Here is the rear gable of a nest box whose roof lifts off in one piece. Datum: middle of its bottom edge, inner face; "left" is as seen from outside.

It stands on a rear wall 13 mm thick and 146 mm wide. Two roof panels, 10 mm thick, are fixed to it for good; their undersides meet in a right angle 90.5 mm up and fall at 45 degrees. A 2 mm wire pin locks the roof. It enters from outside, and its axis crosses the inner face 68 mm left and 5.7 mm up, dipping 8 degrees inward. It must be aimed well, rub on a piece of 5 mm rubber cord 7 mm long so that it can't creep out, and take 60 N upward from the roof. Nothing may stick out below the bottom edge.

The outside shows as cottage siding with a false window fixed on it. Make 10,000 a year.

Pine 13 mm thick, as the wall below, with level grain. It is 149 mm wide, so it covers the wall with a little over at each side, and its slopes are mitred at 45 degrees. A 2 mm flat takes off the fragile tip.

The roof panels are screwed on. Each slope has two 2 mm pilot holes, 16 mm deep and square to the slope, for 3 x 25 mm screws, which reach 15 mm past the panel.

For the lock pin I drill 2.2 mm at 8 degrees, close enough to aim it, with the first 3 mm opened to 3 mm. The rubber cord goes in a 4.6 mm hole, drilled 10 mm up from the bottom edge and 2.3 mm beside the pin's axis. There it overlaps the pin's path by about 1 mm and rubs. The hole is deeper than the cord is long, so the squeezed cord stays clear of the edge.

Six V grooves, 3.5 mm wide, make the siding. The outside is painted.

The model, in CadQuery:

```python
"""Rear gable."""

from math import cos, radians, sin, tan
import cadquery as cq

SEAM = 137.5  # the gables stand on the end walls here
WALL = 13
GROOVE_PITCH = 14.7
GABLE_GROOVES = dict(width=3.5, first=10, count=6, pitch=GROOVE_PITCH)
PITCH, RIDGE = 45, 228  # RIDGE is the underside's apex
GABLE_WIDTH, GABLE_HEIGHT, GABLE_TIP = 149, RIDGE - SEAM, 1
ROOF_SCREW_RUNS = (45, 92)  # down the slope
LOCK_X, LOCK_Z = 68, 145  # on the left; the front one, diagonally opposite
LOCK_HOLE = 3
LOCK_DIP = 8
LOCK_GUIDE, LOCK_HOLE_DEPTH = 2.2, 3  # in the gable
PLUG_BESIDE = 2.3
PLUG_HOLE, PLUG_DEPTH = 4.6, 10  # pressed home, the plug grows longer and stays clear of the seam
ROOF_PILOT_DEPTH = 16
PILOT = 2
ROOF_PILOTS = [
    cq.Plane((s * run * cos(radians(PITCH)), GABLE_HEIGHT - run * sin(radians(PITCH)), WALL / 2),
             normal=(s * sin(radians(PITCH)), cos(radians(PITCH)), 0))
    for s in (-1, 1) for run in ROOF_SCREW_RUNS]
LOCK_MOUTH = cq.Plane((-LOCK_X, LOCK_Z - SEAM, WALL), normal=(0, sin(radians(LOCK_DIP)), cos(radians(LOCK_DIP))))
PLUG_SEAT = cq.Plane((PLUG_BESIDE - LOCK_X, 0, WALL / 2), normal=(0, -1, 0))


def grooves(z, width, first, count, pitch):
    """What a 90 degree cutter takes out of the face at z."""
    return (
        cq.Workplane("YZ")
        .pushPoints([(first + i * pitch, z) for i in range(count)])
        .polygon(4, width)
        .extrude(GABLE_WIDTH, both=True)
    )


eave = GABLE_HEIGHT - GABLE_WIDTH / 2 * tan(radians(PITCH))
tip = GABLE_HEIGHT - GABLE_TIP * tan(radians(PITCH))
part = (
    cq.Workplane("XY")
    .polyline([(-GABLE_WIDTH / 2, 0), (GABLE_WIDTH / 2, 0), (GABLE_WIDTH / 2, eave),
               (GABLE_TIP, tip), (-GABLE_TIP, tip), (-GABLE_WIDTH / 2, eave)])
    .close()
    .extrude(WALL)
    .cut(grooves(WALL, **GABLE_GROOVES))
)
for pilot in ROOF_PILOTS:
    part = part.cut(cq.Workplane(pilot).circle(PILOT / 2).extrude(-ROOF_PILOT_DEPTH))

result = (
    part
    .cut(cq.Workplane(LOCK_MOUTH).circle(LOCK_GUIDE / 2).extrude(-2 * WALL))
    .cut(cq.Workplane(LOCK_MOUTH).circle(LOCK_HOLE / 2).extrude(LOCK_HOLE_DEPTH, both=True))
    .cut(cq.Workplane(PLUG_SEAT).circle(PLUG_HOLE / 2).extrude(-PLUG_DEPTH))
)
```
